Three corners of a welded machine cabinet, 930 wide and 1,020 deep, need an upright; 60 are needed a year. Heights are from the upright's lower end.

- It stands on a foot plate and ends at 750, level with the top rails.
- Towards the cabinet's width it meets a sill (0 to 50) and a middle rail (460 to 510), both 80 deep, and a head rail, 50 deep, that ends at 750.
- Towards the depth it meets side rails 50 wide, at 0 to 80 and 670 to 750.
- Doors begin 53 from the cabinet's outer side face.
- One upright also carries the edge of a 4 mm switch plate, at 350 to 622. The other two each take a small corner plate under the middle rail, at 435 to 460.
- Load: 2.2 kN down when the machine rocks on two feet, and 150 N sideways across the width, over the free 410 between sill and middle rail.
- Indoor workshop, painted.

Five rails end on this upright, so it needs flat faces as wide as they are. A rectangular tube of 50 x 80 gives both: 80 for the sill and middle rail, 50 for the side rails, all flush. The 50 side also stays clear of the doors at 53.

The wall is 3 mm. The section of 736 mm² carries 2.2 kN at 3 N/mm². The side load bends it with 150 N x 205 mm = 31 N m, or 2.5 N/mm² on 12,100 mm³. Strength is no issue. Sway over the free length is 150 x 410³ / (12 x 205,000 x 303,000) = 0.014 mm, which suits a machine tool.

S235 welds well and is sold in this section, so the piece is one length sawn square at 750 mm. It has no holes, because everything that meets it is welded on.

The part in build123d (millimetres):

```python
"""Post."""

from build123d import *

CAB_BOTTOM = 90
CAB_TOP = 840
TUBE_A = 50
TUBE_B = 80
TUBE_WALL = 3


def tube(plane, size, span, wall=TUBE_WALL):
    """Rectangular hollow section, square to the plane."""
    with BuildSketch(plane.offset(span[0])) as section:
        RectangleRounded(*size, wall)
        Rectangle(size[0] - 2 * wall, size[1] - 2 * wall, mode=Mode.SUBTRACT)
    extrude(section.sketch, amount=span[1] - span[0], dir=plane.z_dir)


with BuildPart() as post:
    tube(Plane.XY, (TUBE_A, TUBE_B), (0, CAB_TOP - CAB_BOTTOM))

result = post.part
```
